Insulation between a motor's coils and the slot they lie in; the drive's link has 600 V.

- Slot: 52 mm long, between two teeth 40 degrees apart. Measured along each tooth from the shaft axis, it runs from 19.9 to 26.8 mm. Teeth are 6.5 mm wide, corners have R0.5.
- Under each tooth's tip a ledge runs 2.7 mm from the tooth's side to the slot's mouth.
- The coil leaves 0.27 mm beside the tooth.
- A separate strip will later cover the mouth from inside and must overlap this insulation on both sides.
- At both ends of the slot, plastic saddles 4.5 mm high stand on the teeth and can back whatever sticks out.
- Any way over a surface from wire to steel: 3 mm or more.
- It goes in lengthwise before winding. 180,000 a year.

Only 0.27 mm is free beside the tooth, so a moulded liner is out and film is the answer. I take polyester film faced with aramid paper, 0.25 mm thick in all, cut on a steel-rule die and folded hot over a form, so that it keeps its shape in the slot.

The length comes from the surface path. The liner is 58 mm long and stands 3 mm out of each end. Over the cuff and its edge that makes 3 + 0.25 = 3.25 mm from wire to steel. The saddles keep the cuffs from folding back under the wire.

Along the slot's mouth, both edges fold in under the tooth tips. Each lip reaches 2.8 mm from the tooth's side, just past the 2.7 mm ledge, so no steel shows and the covering strip has a seat.

Folds have 0.3 mm radius inside and 0.55 mm outside, a little more than the slot's corners, so the film lies against the flats without bridging.

CAD program (FreeCAD, mm):

```python
"""Slot liner."""

import FreeCAD as App
import Part
from FreeCAD import Vector
from math import cos, radians, sin, tan

SHEET = 0.5
END_SHEET = 1
STATOR_SHEETS = 100
STACK_L = SHEET * STATOR_SHEETS + 2 * END_SHEET
TEETH = 9
TOOTH_W = 6.5
TIP_U = 19.9
YOKE_U = 26.8
TOOTH_STEP = 360 / TEETH
LINER_T = 0.25
LINER_R = 0.3
LINER_LIP = 2.8
LINER_CUFF = 3
LINER_L = STACK_L + 2 * LINER_CUFF


def slope(angle):
    return tan(radians(angle))


def polar(r, angle):
    return r * cos(radians(angle)), r * sin(radians(angle))


def turned(point, angle):
    c, s = polar(1, angle)
    return point[0] * c - point[1] * s, point[0] * s + point[1] * c


def slot_corners(inset=0.0):
    """One side of a slot that lies along x: the corner under the tooth's tip, that at its root, and the middle of the bottom."""
    side, yoke = TOOTH_W / 2 + inset, YOKE_U - inset
    return [turned(p, -TOOTH_STEP / 2) for p in ((TIP_U + inset, side), (yoke, side), (yoke, yoke * slope(TOOTH_STEP / 2)))]


def liner_path(inset=0.0):
    """Corners of the liner's outline at an inset from the slot's wall."""
    side = [turned((TIP_U + inset, TOOTH_W / 2 + LINER_LIP), -TOOTH_STEP / 2), *slot_corners(inset)]
    path = side + [(x, -y) for x, y in reversed(side[:-1])]
    return [Vector(x, y, -LINER_L / 2) for x, y in path]


def upright_edges(shape, corners):
    """Edges along z that stand on the given corners."""
    middles = [Vector(p.x, p.y, 0) for p in corners]
    return [
        e for e in shape.Edges
        if abs(e.BoundBox.ZLength - LINER_L) < 0.01
        and any(e.CenterOfMass.distanceToPoint(m) < 0.001 for m in middles)
    ]


outer = liner_path()
inner = liner_path(LINER_T)

profile = Part.makePolygon(outer + inner[::-1] + outer[:1])
liner = Part.Face(profile).extrude(Vector(0, 0, LINER_L))
liner = liner.makeFillet(LINER_R, upright_edges(liner, inner[1:-1]))
liner = liner.makeFillet(LINER_R + LINER_T, upright_edges(liner, outer[1:-1]))

result = liner
Part.show(result)
```
